A drill chuck needs an arbor to join it to small drill presses and lathe tailstocks.

1. Machine end: Morse taper 1, DIN 228 form A, 12.065 mm at the gauge line, 1:20.047, 53.5 mm from there to the end, pulled in by an M6 drawbar.
2. Chuck end: B16 socket, DIN 238, 15.733 mm at the chuck's rear face, 1:20.02, 24 mm long, with its floor 26 mm in.
3. The gauge line lies no more than 12 mm behind the chuck's rear face.
4. It carries 6 N m together with 1.5 kN of thrust toward the machine.
5. The chuck must come off again with a drift, put through the 6 mm hole in its socket's floor against the arbor's end.
6. The two ends must run true to each other.
7. Quantity: 30,000 a year.

Both ends are self-holding tapers, so accuracy between them matters most. The arbor is turned from C45, induction-hardened and ground on both tapers between the same centres.

The B16 stub is 0.02 mm over the socket's size and wedges when driven home. Its end stays 2 mm off the socket's floor, so nothing but the taper seats. The stub runs on 3 mm outside the chuck.

A relief of 12 mm diameter and 2.5 mm length separates the tapers and lets the grinding wheel run out. A 1 mm radius eases its corner, and 6 N m there gives only 16 × 6,000 / (π × 12³) = 18 MPa of shear. The Morse taper starts 4.5 mm ahead of its gauge line, which lies 10 mm behind the chuck.

The M6 hole is 16 mm deep, with its 5 mm drill going on to 20 mm. Its 60° mouth, 7 mm wide, is also the grinding centre.

The part in build123d (millimetres):

```python
"""Arbor. z runs along its axis toward the machine, from the face of the chuck's nose; the chuck's rear face is at BODY_LENGTH."""

from math import radians, tan
from build123d import *

LEAD_IN = 0.5
BODY_LENGTH = 62.5
B16_D, B16_LENGTH, B16_TAPER = 15.733, 24, 1 / 20.02
B16_SEATING = 0.02  # the stub's interference when it is driven home
MT1_D, MT1_LENGTH, MT1_TAPER = 12.065, 53.5, 1 / 20.047
ARBOR_SHOULDER, ARBOR_END = 65.5, 126
ARBOR_RELIEF_D, ARBOR_RELIEF, ARBOR_FILLET = 12, 2.5, 1
DRAWBAR, DRAWBAR_DEPTH, DRAWBAR_DRILL, DRAWBAR_DRILL_DEPTH = 6, 16, 5, 20  # M6
DRAWBAR_MOUTH, CENTRE_D = 7, 3  # 60 degree centres
ARBOR_START = BODY_LENGTH - B16_LENGTH
MT1_GAUGE = ARBOR_END - MT1_LENGTH  # the taper goes on past this line, up to the relief


def b16(z):
    return B16_D + (z - BODY_LENGTH) * B16_TAPER


def mt1(z):
    return MT1_D - (z - MT1_GAUGE) * MT1_TAPER


def cone_depth(d, angle=140):
    return d / 2 / tan(radians(angle / 2))


def corners(sketch, *points):
    return [sketch.vertices().sort_by_distance((r, z))[0] for r, z in points]


neck, hole_end = ARBOR_SHOULDER + ARBOR_RELIEF, ARBOR_END - DRAWBAR_DRILL_DEPTH
stub = [((b16(z) + B16_SEATING) / 2, z) for z in (ARBOR_START, ARBOR_SHOULDER)]
shank = [(mt1(z) / 2, z) for z in (neck, ARBOR_END)]
with BuildPart() as arbor:
    with BuildSketch(Plane.XZ) as section:
        Polygon((0, ARBOR_START + cone_depth(CENTRE_D, 60)), (CENTRE_D / 2, ARBOR_START), *stub,
                (ARBOR_RELIEF_D / 2, ARBOR_SHOULDER), (ARBOR_RELIEF_D / 2, neck - 1), *shank,
                (DRAWBAR_DRILL / 2, ARBOR_END), (DRAWBAR_DRILL / 2, hole_end), (0, hole_end - cone_depth(DRAWBAR_DRILL)), align=None)
        chamfer(corners(section, *stub, shank[1]), LEAD_IN)
        fillet(corners(section, (ARBOR_RELIEF_D / 2, ARBOR_SHOULDER)), ARBOR_FILLET)
    revolve(axis=Axis.Z)
    with Locations((0, 0, ARBOR_END)):
        CounterSinkHole(DRAWBAR / 2, DRAWBAR_MOUTH / 2, DRAWBAR_DEPTH, counter_sink_angle=60)

result = arbor.part
```
